We need the cover for the front electronics bay of a spraying drone; 2,000 a year. Datum: ground under the body's centre, x toward the tail, z up, mm.

The bay's rim runs in plan through (-357, 0), (-325, ±114), (-198, ±152) and (-97, ±152). It is level at z 617 back to front as far as x -198, then climbs at 28.5° to the nose. The wall under it is 3 thick, inward from that line, and draws in on its way down, by 15° at the nose and 1° elsewhere. A foam gasket on the rim, 4.4 thick, must be squeezed to 3.2, both measured upright, which takes about 150 N. M3 inserts top bosses at (-329, ±57, 692), (-248, ±120, 660) and (-111, ±56, 634); two tapped M3 holes lie at (-125, ±137, 611).

Leads inside loop up to z 690. Behind, a lift-out tank has a sloping face through (-171, 0, 766), (-163, ±94, 745) and (-93, ±152, 625); don't touch it. Sun, crop chemicals, daily hosing.

The hood lives in sun and spray, so it is moulded in ASA, which weathers well, with a 2.5 mm wall. Flat facets rise from the rim to a ridge at z 765, clear of the leads. The rear facet follows the tank's face with 3 to 4 mm between them. The side walls lean in by 3°, which also lets the part leave the mould.

Eight sunk wells take the M3 heads. Each has a 2 mm floor that lands on its boss or on the metal below, so the screws stop there and the gasket is left at 3.2 mm however hard they are tightened. But the wells lie inside the gasket and hold hose water, which would seep under bare heads and through the 3.4 mm holes in the floors into the bay. So a stainless washer faced with EPDM rubber lies under each head, rubber side down; the screw squeezes the rubber onto the floor and against its own thread. The washer is at most 7 mm across, to fit the 7.5 mm well, and 1 mm thick when squeezed. With floor and washer taking 3 mm, M3x8 screws reach 5 mm into the inserts, and M3x6 screws 3 mm into the tapped holes.

A thin edge could bow or slide off the foam between screws. Eight ribs therefore reach 4 mm below the housing's rim, 0.4 mm inside its wall, and keep the edge over the gasket.

CAD program (FreeCAD, mm):

```python
"""Hood."""

from math import radians, tan
import FreeCAD as App
import Part
from FreeCAD import Vector

BOTH = (-1, 1)
DRAFT = 1.0
WALL = 3.0
COVER_WALL = 2.5
GASKET_GAP = 3.2
CLEARANCE = {3: 3.4}
LEG_X = 125
FLOOR_Z = 548
BAY_X = 97  # the housings end here
MEMBER_H = 60
MEMBER_Z = FLOOR_Z + WALL + MEMBER_H / 2
MEMBER_TOP = MEMBER_Z + MEMBER_H / 2
FRONT_RIM = [(-357, 0, 703.4), (-325, 114, 686), (-198, 152, 617), (-BAY_X, 152, 617), (-BAY_X, 0, 617)]
FRONT_PARTING = [(-452, 755), (-198, 617), (0, 617)]
HOOD_NOSE, HOOD_RIDGE, HOOD_SHOULDER = (-357, 0, 713), (-174, 0, 765), (-166, 94, 744)
HOOD_SCREWS = [(-329, 57, 692), (-248, 120, 660)]  # the top of each boss
HOOD_SCREWS += [(-111, 56, 634)]  # in front of the tank
HOOD_WELL = (-LEG_X, 137)
COVER_RIBS = [(-342, 27, 0), (-286, 122, -90), (-110, 149, -90), (-100, 100, 180)]  # place and heading


def slope(degrees):
    return tan(radians(degrees))


def oblong(x0, x1, y0, y1, z):
    points = [(x0, y0), (x1, y0), (x1, y1), (x0, y1), (x0, y0)]
    return Part.makePolygon([Vector(x, y, z) for x, y in points])


def leaning(a, b, degrees):
    """A wall through two corners of an outline that runs from nose to tail on the +y side; it leans inward as it rises."""
    a, b = Vector(*a), Vector(*b)
    inward = Vector(b.y - a.y, a.x - b.x, 0).normalize()
    return a, b, a + Vector(0, 0, 100) + inward * (100 * slope(degrees))


def walls(corners, leans):
    return [leaning(a, b, lean) for a, b, lean in zip(corners, corners[1:], leans)]


def level(z):
    return (0, 0, z), (1, 0, z), (0, 1, z)


def faceted(facets, inside, inset=0):
    """The convex body round a point whose facets pass through three corners each."""
    inside = Vector(*inside)
    body = Part.makeBox(900, 900, 900, inside - Vector(450, 450, 450))
    for corners in facets:
        for side in BOTH:
            a, b, c = (Vector(x, side * y, z) for x, y, z in corners)
            normal = (b - a).cross(c - a).normalize()
            if normal.dot(a - inside) < 0:
                normal = normal * -1
            if side > 0 or abs(normal.y) > 1e-6:
                outside = Part.makeBox(4000, 4000, 2000, Vector(-2000, -2000, 0))
                outside.Placement = App.Placement(a - normal * inset, App.Rotation(Vector(0, 0, 1), normal))
                body = body.cut(outside)
    return body


def below(parting, lift=0):
    """All that lies under a housing's rim."""
    line = [(x, z + lift) for x, z in parting]
    line += [(line[-1][0], 400), (line[0][0], 400), line[0]]
    profile = Part.Face(Part.makePolygon([Vector(x, -330, z) for x, z in line]))
    return profile.extrude(Vector(0, 660, 0))


def front_tub(inset=0):
    return faceted([*walls(FRONT_RIM, (-15, -DRAFT, -DRAFT, -DRAFT)), level(FLOOR_Z), level(740)], (-200, 0, 600), inset)


def hood_body(inset=0):
    corner, widest, heel = ((x, y, z + 7) for x, y, z in FRONT_RIM[1:4])
    facets = [
        (HOOD_NOSE, HOOD_RIDGE, HOOD_SHOULDER),
        (corner, HOOD_SHOULDER, widest),
        (HOOD_SHOULDER, widest, heel),
        (HOOD_RIDGE, HOOD_SHOULDER, heel),
    ]
    return faceted([*walls(FRONT_RIM, (3,) * 4), *facets, level(590)], (-220, 0, 680), inset)


def screw_well(part, x, y, z, within):
    """A sunk seat for an M3 head on a 7 mm sealing washer, with its underside at z."""
    cup = Part.makeCone(11.5 / 2, 11.5 / 2 + 70 * slope(2), 70, Vector(x, y, z))
    part = part.fuse(cup.common(within))
    part = part.cut(Part.makeCone(7.5 / 2, 7.5 / 2 + 90 * slope(2), 90, Vector(x, y, z + 2)))
    return part.cut(Part.makeCylinder(CLEARANCE[3] / 2, 2, Vector(x, y, z)))


def cover_ribs(part, within, tub, parting):
    """Ribs that reach down inside the housing's rim, and keep the cover's edge on the gasket."""
    outside = below(parting, GASKET_GAP).cut(tub)
    for x, y, heading in COVER_RIBS:
        rim = next(z0 + (z1 - z0) * (x - x0) / (x1 - x0) for (x0, z0), (x1, z1) in zip(parting, parting[1:]) if x0 <= x < x1)
        for side in BOTH:
            rib = Part.makeLoft([oblong(-12, 6, -0.6, 0.6, rim - 4), oblong(-12, 10, -1.1, 1.1, rim + 40)], True, False)
            rib.Placement = App.Placement(Vector(x, side * y, 0), App.Rotation(Vector(0, 0, 1), side * heading))
            part = part.fuse(rib.common(within).cut(outside))
    return part


within = hood_body(COVER_WALL / 2)
part = hood_body().cut(hood_body(COVER_WALL))
part = part.cut(below(FRONT_PARTING, GASKET_GAP))
part = cover_ribs(part, within, front_tub(WALL + 0.4), FRONT_PARTING)
for x, y, z in [*HOOD_SCREWS, (*HOOD_WELL, MEMBER_TOP)]:
    for side in BOTH:
        part = screw_well(part, x, side * y, z, within)

result = part.removeSplitter()
Part.show(result)
```
